An air cylinder hangs beside a vertical machine slide and carries most of its weight, pulling up with a steady 1060 N. This part ties the cylinder's rod to the slide. The rod's axis runs 35 mm in front of the slide plate's face; the rod ends in a shoulder and an M12 x 1.25 thread 22 mm long. Two M8 x 25 screws come through the plate, 40 mm apart and level with each other, with 12 mm of plate under their heads. The slide moves 300 mm up and down thousands of times a day. We build 120 a year.

The rod pulls 35 mm off the plate, so the part is a short bracket loaded by 1060 x 0.035 = 37 N m. I mill it from a 6061-T6 block: 60 mm wide, 55 mm deep and 25 mm high.

The height comes from the rod. Its 22 mm of thread fits inside 25, and the hole is tapped right through so the rod can be screwed home to its shoulder. 20 mm of metal lies beyond the axis, with the outer corners rounded to 15 mm.

The two M8 threads are at mid-height, 20 mm to either side of the axis, and clear the M12 hole. The screws reach 13 mm into the block. Tipping about the upper edge, 12.5 mm away, loads each with 37 / 0.0125 / 2 = 1.5 kN. That is far below an M8's preload, so the joint never opens and the repeated strokes don't work the screws.

CAD program (CadQuery, mm):

```python
"""Rod lug. The origin lies on the rod's axis, at its shoulder; z runs down in the machine, so z = 0 is the upper face, and the slide plate is at x = -35."""

import cadquery as cq

PITCH = {8: 1.25}
ROD_THREAD = 12
ROD_LUG = (55, 60, 25)
LUG_STANDOFF = 35
SCREW_D, SCREW_LENGTH, SCREW_GRIP = 8, 25, 12

# Tapped holes for the screws, three pitches deeper than their tips.
tap_depth = SCREW_LENGTH + 3 * PITCH[SCREW_D] - SCREW_GRIP

result = (
    cq.Workplane("XY", origin=(-LUG_STANDOFF, 0, 0))
    .box(*ROD_LUG, centered=(False, True, False))
    .edges("|Z and >X")
    .fillet(15)
    .faces(">Z")
    .workplane(origin=(0, 0, 0))
    .hole(ROD_THREAD)
    .faces("<X")
    .workplane(origin=(0, 0, ROD_LUG[2] / 2))
    .pushPoints([(y, 0) for y in (-20, 20)])
    .hole(SCREW_D, tap_depth)
)
```
